The last gear of a toy's drive turns the wheel's axle. It must give a step of 2.8:1 from a pinion with 10 teeth, module 0.3, 20° and a profile shift of +0.35, whose centre is 5.7 mm from the axle.

The axle is 1.5 mm steel, with a knurl that stands above this diameter where the gear sits. Along it there is 1.7 mm of room, between the face of a turning gear on one side and the lid's thrust face on the other. The case allows a radius of 4.6 mm.

The motor puts in up to 6 mN·m, when the wheel is stalled. A child who presses on the toy and pushes it along can force the wheel round with about 20 mN·m. The gear must never slip on the axle, as the toy would then be dead. It runs at about 136 rpm in grease, inside a closed case. Two per toy, 600,000 a year.

The step of 2.8:1 means 28 teeth. A shift of −0.35 balances the pinion's and keeps the 5.7 mm centre distance. The tips then reach a radius of 4.4 mm, which clears the case by 0.2 mm.

This gear carries the highest torque in the train: at a pitch radius of 4.2 mm, the motor's 6 mN·m is 1.4 N on the teeth and the child's 20 mN·m is 4.8 N. The second comes near their limit and is to be tested. It is made 1.2 mm wide, which leaves 0.5 mm of the room for clearance on its two sides.

Acetal, injection moulded, suits small teeth in grease. At the axle's surface 20 mN·m becomes 27 N, too much to leave to a smooth press fit in a thin plastic gear. The bore is 1.48 mm, so the axle's knurl cuts into it and drives it positively. The gate's stub lies in a well 0.3 mm deep in one face, clear of the neighbouring parts.

The part in CadQuery (millimetres):

```python
"""Output gear."""

import math
import cadquery as cq

AXLE_D = 1.5
MODULE, SHIFT, BACKLASH = 0.3, 0.35, 0.05
OUTPUT_TEETH = 28
OUTPUT_L = 1.2
GATE_R, GATE_WELL_D, GATE_WELL = 2.7, 1.7, 0.3  # the gate's pip stays sunk in a well, off the faces that bear
SHAFT_PRESS = 0.02


def rise(length, angle):
    return length * math.tan(math.radians(angle))


def rod(start, way, length, d, draft=0):
    """A round of diameter d at its start, which grows by the draft along its way."""
    return cq.Solid.makeCone(d / 2, d / 2 + rise(length, draft), length, cq.Vector(*start), cq.Vector(*way))


def gear_outline(teeth, shift):
    """Involute teeth of 20 degrees, the first one on +x."""
    pressure, pitch = math.radians(20), MODULE * teeth / 2
    base, root, tip = pitch * math.cos(pressure), pitch - MODULE * (1.25 - shift), pitch + MODULE * (0.95 + shift)
    involute = lambda a: math.tan(a) - a
    half = lambda r: (MODULE * (math.pi / 2 + 2 * shift * math.tan(pressure)) - BACKLASH) / (2 * pitch) + involute(pressure) - involute(math.acos(min(base / r, 1)))
    at = lambda r, a: (r * math.cos(a), r * math.sin(a))
    start, step = max(base, root), 2 * math.pi / teeth
    middle = start + 0.4 * (tip - start)
    outline = cq.Workplane("XY")
    for k in range(teeth):
        a = k * step
        foot = at(root, a - half(root))
        outline = outline.lineTo(*foot) if k else outline.moveTo(*foot)
        if start > root:
            outline = outline.lineTo(*at(start, a - half(start)))
        outline = (
            outline.threePointArc(at(middle, a - half(middle)), at(tip, a - half(tip)))
            .lineTo(*at(tip, a + half(tip)))
            .threePointArc(at(middle, a + half(middle)), at(start, a + half(start)))
        )
        if start > root:
            outline = outline.lineTo(*at(root, a + half(root)))
    return outline.close()


bore = cq.Workplane("XY").circle((AXLE_D - SHAFT_PRESS) / 2).extrude(OUTPUT_L)
well = cq.Workplane(obj=rod((GATE_R, 0, 0), (0, 0, 1), GATE_WELL, GATE_WELL_D, -10))

result = gear_outline(OUTPUT_TEETH, -SHIFT).extrude(OUTPUT_L).cut(bore).cut(well)
```
